- Spur wheel at the rear end of the innermost of three concentric shafts in a robot's forearm; it turns the tool flange.
- Datum: the front face of its ball bearing; plus is forward.
- Bearing: bore 30 mm, from -7 to 0 mm, with an inner ring 34.5 mm across. It floats in a fixed plate and supports wheel and shaft.
- Shaft: 15 mm, starting at -7.5 mm, with a 5 × 5 × 20 mm key between 4 and 24 mm. A screw with a 22 mm washer pulls the wheel forward from behind, until the washer seats on a 1.5 mm shim on the shaft's end. The shim is peeled to leave the shaft 0.05 to 0.1 mm of end play.
- Motor pinion: module 2, 50 teeth, 100 mm away, teeth from 6 to 24 mm.
- In front: a thrust washer 28 mm across, at 28 mm.
- Peak torque 16 N m, about 3,000 rpm, in grease.
- Yearly need: 800.

With 50 teeth on the pinion, a 100 mm centre distance and module 2, the wheel also has 50 teeth. Its 16 mm face lies between 7 and 23 mm, inside the pinion's by 1 mm at each end.

The bearing sits on the wheel itself rather than on the thin shaft. A 30 mm journal runs back to -9 mm, past the shaft's end, so the washer presses on the wheel. A 33 mm shoulder locates the bearing and stays below the top of its 34.5 mm inner ring. In front, a 28 mm nose meets the thrust washer over its full width.

The key is the most heavily loaded detail: 16 N m / 7.5 mm = 2.1 kN, on about 15 × 2 mm of its side, is some 70 MPa.

I turn and hob it from 16MnCr5, broach the keyway, case-harden it and grind bore and journal. The bore is 14.99 mm, so the wheel slips on warm and no press force passes through the bearing.

The part in build123d (millimetres):

```python
"""J6 wheel."""

import math
from collections import namedtuple
from build123d import *

WAYS = {"x": Vector(1, 0, 0), "y": Vector(0, 1, 0), "z": Vector(0, 0, 1)}
Turned = namedtuple("Turned", "start steps bores", defaults=[()])
Gear = namedtuple("Gear", "module teeth start end blank key")
Key = namedtuple("Key", "width height depth length turns", defaults=[(0,)])  # turns: where round the shaft the keys lie


def point(axis, level, at=(0, 0)):
    a, b = at[:2]
    return Vector({"x": (level, a, b), "y": (a, level, b), "z": (a, b, level)}[axis[-1]])


def polar(radius, angle, centre=(0, 0)):
    return centre[0] + radius * math.cos(math.radians(angle)), centre[1] + radius * math.sin(math.radians(angle))


def box(a0, a1, b0, b1, radius=0):
    return [(a0, b0, radius), (a1, b0, radius), (a1, b1, radius), (a0, b1, radius)]


LEAD_IN = 0.5
BACKLASH = 0.12
WARM_FIT = 0.01
K5 = 0.011
LONG_KEY = Key(5, 5, 3, 20)
J6_WHEEL = Gear(2, 50, 7, 23, Turned(-9, [(30 + K5, 0), (33, 7), (104, 23), (28, 28)], [(15 - WARM_FIT, 28)]), LONG_KEY)
ADD = Mode.ADD
CUT = Mode.SUBTRACT


def wire_through(corners, radii):
    """A closed wire of lines, with each corner rounded by its radius."""
    ends, edges = [], []
    for k, (corner, radius) in enumerate(zip(corners, radii)):
        back, on = (corners[k - 1] - corner).normalized(), (corners[(k + 1) % len(corners)] - corner).normalized()
        half = math.radians(back.get_angle(on)) / 2
        reach = radius / math.tan(half)
        ends.append((corner + back * reach, corner + on * reach))
        crown = corner + (back + on).normalized() * (radius / math.sin(half) - radius) if radius else None
        edges.append([Edge.make_three_point_arc(ends[-1][0], crown, ends[-1][1])] if radius else [])
    return Wire([edge for k, arc in enumerate(edges) for edge in (Edge.make_line(ends[k - 1][1], ends[k][0]), *arc)])


def radii_of(outline):
    return [corner[2] if len(corner) > 2 else 0 for corner in outline]


def sketch(axis, level, outline):
    return Face(wire_through([point(axis, level, corner) for corner in outline], radii_of(outline)))


def slab(axis, start, end, outline, mode=ADD, taper=0):
    """An outline extruded along an axis; with a taper it narrows from start to end."""
    forward = sketch(axis, start, outline).normal_at().dot(WAYS[axis]) * (end - start) > 0
    return extrude(sketch(axis, start, outline if forward else outline[::-1]), abs(end - start), taper=taper, mode=mode)


def revolved(axis, profile, at=(0, 0), mode=ADD):
    """A profile revolved about an axis through at."""
    corners = [point(axis, level, (at[0] + radius, at[1])) for radius, level, *_ in profile]
    return revolve(Face(wire_through(corners, radii_of(profile))), Axis(point(axis, 0, at), WAYS[axis]), mode=mode)


def stepped(start, steps, inside=False):
    """The profile of turned steps, with a lead-in on each edge that stands out."""
    side, corners = (1 if inside else -1) * LEAD_IN, []
    for k, (d, end) in enumerate(steps):
        r, begin = d / 2, steps[k - 1][1] if k else start
        free = [not 0 <= n < len(steps) or (steps[n][0] - d) / 2 / side > 2 for n in (k - 1, k + 1)]
        corners += [(r + side, begin), (r, begin + LEAD_IN)] if free[0] else [(r, begin)]
        corners += [(r, end - LEAD_IN), (r + side, end)] if free[1] else [(r, end)]
    return corners


def turned(piece):
    inside = stepped(piece.start, piece.bores, True) if piece.bores else [(0, piece.start), (0, piece.steps[-1][1])]
    revolved("z", stepped(piece.start, piece.steps) + inside[::-1])


def keyway_top(key, d):
    return d / 2 - key.depth + key.height + 0.3


def keyway(key, d, start, end):
    top = keyway_top(key, d)
    slab("z", start, end, box(-top if 180 in key.turns else 0, top, -key.width / 2, key.width / 2), CUT)


def flank(module, teeth):
    """Root, then three points of an involute flank of 20 degrees: radius, and half the tooth's angle there."""
    pitch, pressure = module * teeth / 2, math.radians(20)
    base, root, tip = pitch * math.cos(pressure), pitch - 1.25 * module, pitch + module
    foot = max(base, root)

    def half(r):
        roll = math.acos(min(base / r, 1))
        return math.degrees((math.pi * module / 2 - BACKLASH) / (2 * pitch) + math.tan(pressure) - pressure - math.tan(roll) + roll)

    return [(r, half(r)) for r in (root, foot, (foot + tip) / 2 - 0.1 * module, tip + 0.02)]


def toothed(points, teeth, level):
    """The outline of all teeth, the first of them on +x."""
    def at(n, k, side):
        return Vector(*polar(points[n][0], 360 * k / teeth + side * points[n][1]), level)

    edges, undercut = [], points[1][0] - points[0][0] > 0.01
    for k in range(teeth):
        edges += [Edge.make_three_point_arc(at(1, k, side), at(2, k, side), at(3, k, side)) for side in (-1, 1)]
        edges += [Edge.make_line(at(0, k, side), at(1, k, side)) for side in (-1, 1) if undercut]
        edges += [Edge.make_line(at(3, k, -1), at(3, k, 1)), Edge.make_line(at(0, k, 1), at(0, k + 1, -1))]
    return Wire(edges)


def spur(gear):
    """A turned blank with its teeth and keyway."""
    turned(gear.blank)
    rim = Wire.make_circle(gear.module * (gear.teeth / 2 + 3), Plane.XY.offset(gear.start))
    extrude(Face(rim, [toothed(flank(gear.module, gear.teeth), gear.teeth, gear.start)]), gear.end - gear.start, dir=(0, 0, 1), mode=CUT)
    if gear.key:
        keyway(gear.key, gear.blank.bores[0][0], gear.blank.start, gear.blank.bores[0][1])


gear = J6_WHEEL

with BuildPart() as part:
    spur(gear)

result = part.part
```
